Design the link between a robot's forearm and its tilting head. The origin is the wrist centre: x toward the forearm, y along the tilt axis.

- **x = 234:** forearm reducer, output 160 mm across, with 24 M8 threads on 141 mm: four groups of six, 11.5° apart, centred on y and z.
- **y = 72:** tilt reducer, also 160 mm, M8 threads 11.5° apart on 142 mm: seven opposite the forearm and six centred 85° to each side of it.
- **y = −56:** a support sleeve with a 52 mm spigot and six M5 on 65 mm, sealed against grease.
- **x = 232, y = −99:** a place for a hose bracket, with two M6 threads 72 mm apart along z and an M4 midway.
- **x = 172, z = ±60.5:** flats for two glued urethane pads, 28 × 30 mm, which the head meets if it overruns.

A bearing sleeve enters along x: 118 mm flange, 12 mm deep with its screws, then 88 mm for 40 mm, then 76 mm up to x = 72. Bevel gears 74 mm across turn at the centre.

Screws reach both reducers from behind. Peak moment is 3,750 N m. Dusty welding cell; 3,000 a year.

Two hollow tubes crossing at right angles, with flanges at their ends, suit a cored sand casting. Ductile iron gives strength where they meet.

The core is 81 mm across in the neck and 82 mm in the barrel, which clears the gears and the 76 mm sleeve. Walls are 10.5 mm in the neck, thinning to 8.2 mm at x = 140, where the core widens to 98 mm, and 13 mm in the barrel. The plain neck, 102 mm outside, has a section modulus of 62,750 mm³, so 3,750 N m bends it with 60 MPa. Where the tubes cross, the stress is higher and must be tested.

Each reducer centres in a milled recess: 8 mm deep at the forearm, 4 mm at the tilt joint. The flanges are 18 and 10 mm thick under the screws, and their backs are faced so that the heads sit flat. Between the bearing sleeve's recess and the faced back, only 5.4 mm of iron joins the neck to the forearm flange. There the peak moment gives 3,750,000 / (π × 61² × 5.4) = 59 MPa in shear, and bending adds to it, so this web must be tested too. The tilt flange's 19 screws need 3,750 / (0.071 × 0.12 × 19) = 23 kN each to hold by friction, within reach of an M8 of class 12.9.

The support face has an O-ring groove.

The part in CadQuery (millimetres):

```python
"""Wrist body."""

import math
import cadquery as cq

FORE_L = 1280
STOCK, BACK_STOCK = 3, 2  # on cast faces that are machined, and behind flanges
PITCH = {4: 0.7, 5: 0.8, 6: 1}
CLEAR = {8: 9}


def polar(r, angle):
    return r * math.cos(math.radians(angle)), r * math.sin(math.radians(angle))


def ring(d, count, start=0.0):
    """Points evenly spaced on a circle."""
    return [polar(d / 2, start + 360 * k / count) for k in range(count)]


def groups(d, count, each, step, start):
    """Points on a circle in count groups, the first centred on start."""
    return [polar(d / 2, start + 360 * g / count + step * (k - (each - 1) / 2)) for g in range(count) for k in range(each)]


def corners(w, h):
    return [(a * w / 2, b * h / 2) for a, b in ((-1, -1), (1, -1), (1, 1), (-1, 1))]


def look(way, x=0.0, y=0.0, z=0.0):
    """The plane through a point that looks along "+X" ... "-Z"; its u is X, or Y if it looks along X."""
    normal = tuple((1 if way[0] == "+" else -1) * (way[1] == a) for a in "XYZ")
    return cq.Plane((x, y, z), (0, 1, 0) if way[1] == "X" else (1, 0, 0), normal)


def outline(points, on, r=0.0):
    """A polygon of (u, v) or (u, v, corner radius)."""
    profile = cq.Workplane(on)
    for k, p in enumerate(points):
        here, radius = cq.Vector(p[0], p[1]), p[2] if len(p) > 2 else r
        start = here
        if radius:
            before, after = points[k - 1], points[(k + 1) % len(points)]
            a = (cq.Vector(before[0], before[1]) - here).normalized()
            b = (cq.Vector(after[0], after[1]) - here).normalized()
            half = a.getAngle(b) / 2
            start = here + a * (radius / math.tan(half))
            middle = here + (a + b).normalized() * (radius / math.sin(half) - radius)
            end = here + b * (radius / math.tan(half))
        profile = profile.lineTo(start.x, start.y) if k else profile.moveTo(start.x, start.y)
        if radius:
            profile = profile.threePointArc((middle.x, middle.y), (end.x, end.y))
    return profile.close()


def spin(points, on):
    """Revolves (radius, height[, corner radius]) about the normal of a plane."""
    return outline(points, cq.Plane(on.origin, on.xDir, on.yDir * -1)).revolve(360, (0, 0, 0), (0, 1, 0))


def slab(points, on, r, high, edge, taper):
    """Extrudes an outline upwards and rounds its top edges."""
    return outline(points, on, r).extrude(high, taper=taper).faces(">Z").edges().fillet(edge)


def seat(on, d, high=STOCK + 1, lead=0):
    """A round face or recess with its floor in a plane. lead: the chamfer of a seat that fits."""
    r = d / 2
    side = [(r, high - lead), (r + lead, high)] if lead else [(r, high)]
    return spin([(0, 0), (r, 0), *side, (0, high)], on)


def hoop(on, bore, d, high):
    return cq.Workplane(on).circle(d / 2).circle(bore / 2).extrude(high)


def drilled(on, at, d, depth):
    """Holes from a plane down."""
    return cq.Workplane(on).pushPoints(at).circle(d / 2).extrude(-depth)


def tapped(on, at, d, depth):
    """Threads from a plane down, with the drilled holes that run on below them."""
    drill, deep = d - PITCH[d], depth + 2.5 * PITCH[d]
    return drilled(on, at, d, depth).pushPoints(at).circle(drill / 2).extrude(-deep)


J4_FACE = -1046
WRIST_X, WRIST_FLANGE, J5_FACE, J5_FLANGE, SUPPORT_Y = FORE_L + J4_FACE, 18, 72, 10, -56
SLEEVE_D, SLEEVE_FLANGE, SUPPORT_D = 88, 118, 52
CARRIER_D = 160  # of the reducers of J4 and J5
J4_OUT_AT = groups(141, 4, 6, 11.5, 0)
J5_OUT_AT = groups(142, 1, 7, 11.5, 180) + groups(142, 1, 6, 11.5, 85) + groups(142, 1, 6, 11.5, 275)
SUPPORT_FACE = look("-Y", y=SUPPORT_Y)
SUPPORT_RING, HOSE_PAD = 72, look("-Y", WRIST_X - 2, -99)
NECK_FLAT = 60.5
ALONG_X = cq.Plane((0, 0, 0), (0, 0, -1), (1, 0, 0))
ALONG_Y = cq.Plane((0, 0, 0), (0, 0, -1), (0, 1, 0))


def wrist_skin():
    x, y = WRIST_X, J5_FACE
    neck = spin([(0, 0), (51, 0), (51, 110, 60), (57, 135, 60), (60, x - WRIST_FLANGE - BACK_STOCK - 1.5, 2), (81, x - WRIST_FLANGE - BACK_STOCK, 8), (83, x - 13), (94, x - 12, 3), (95, x + 8 + STOCK),
                 (77, x + 8 + STOCK), (77, x + STOCK), (0, x + STOCK)], ALONG_X)  # neck and J4 flange
    barrel = spin([(0, SUPPORT_Y - STOCK), (44, SUPPORT_Y - STOCK), (45, SUPPORT_Y + 1), (54, SUPPORT_Y + 2, 6), (54, 25, 40), (61, y - J5_FLANGE - BACK_STOCK - 1.8, 2), (88, y - J5_FLANGE - BACK_STOCK, 5), (90, y + 4 + STOCK),
                   (77, y + 4 + STOCK), (77, y + STOCK), (0, y + STOCK)], ALONG_Y)  # gear barrel and J5 flange
    # the only free curves are those where the neck meets the barrel
    skin = neck.union(barrel).edges("%BSPLINE").fillet(4)
    for pad in (
        slab(corners(18, 22), look("+Z", HOSE_PAD.origin.x, HOSE_PAD.origin.y + 11 - STOCK), 2, 46, 1.5, 1.2),  # pad for a hose bracket
        slab(corners(38, 44), look("+Z", 172, 0, NECK_FLAT - 10.5), 8, 10.5, 2, 12),
        slab([(-92, -20), (-34, -14), (-34, 14), (-92, 20)], look("+Z", 172, 0, NECK_FLAT - 15.5), 8, 11, 3, 12),  # rib along the neck
    ):
        skin = skin.union(pad).union(pad.mirror("XY"))
    return skin


def wrist_room():
    """The core."""
    along = spin([(0, 0), (40.5, 0), (40.5, 102), (49, 140), (49, WRIST_X - 52), (41, WRIST_X - 42), (41, WRIST_X + 30), (0, WRIST_X + 30)], ALONG_X)
    across = spin([(0, -80), (23, -80), (23, -42.5), (41, -42.5), (41, 100), (0, 100)], cq.Plane((0, 0, 0), (-1, 0, 0), (0, 1, 0)))
    return along.union(across)


WRIST_CUTS = [
    seat(look("+X", WRIST_X + 8), 196),
    seat(look("+X", WRIST_X), CARRIER_D, 8, lead=1),
    seat(look("+X", WRIST_X - 13), SLEEVE_FLANGE + 2, 13),
    seat(look("+X", WRIST_X - 48), SLEEVE_D, 35, lead=1),
    seat(look("+Y", y=J5_FACE + 4), 186),
    seat(look("+Y", y=J5_FACE), CARRIER_D, 4, lead=1),
    seat(SUPPORT_FACE, 100),
    seat(look("-Y", y=-38), SUPPORT_D, -38 - SUPPORT_Y, lead=1),
    cq.Workplane(HOSE_PAD).rect(30, 100).extrude(STOCK + 1),
    # groove for an O-ring of 2 mm cord
    hoop(SUPPORT_FACE, SUPPORT_RING, SUPPORT_RING + 6, -1.5),
    # the rings behind the flanges that their screws bear on
    hoop(look("-X", WRIST_X - WRIST_FLANGE), 124, 196, 5),
    hoop(look("-Y", y=J5_FACE - J5_FLANGE), 125, 186, 4),
    tapped(HOSE_PAD, [(0, -36), (0, 36)], 6, 8),
    tapped(HOSE_PAD, [(0, 0)], 4, 6),
    drilled(look("+X", WRIST_X), J4_OUT_AT, CLEAR[8], WRIST_FLANGE),
    drilled(look("+Y", y=J5_FACE), J5_OUT_AT, CLEAR[8], J5_FLANGE),
    tapped(SUPPORT_FACE, ring(65, 6), 5, 10),
]

result = wrist_skin().cut(wrist_room())
for tool in WRIST_CUTS:
    result = result.cut(tool)
```
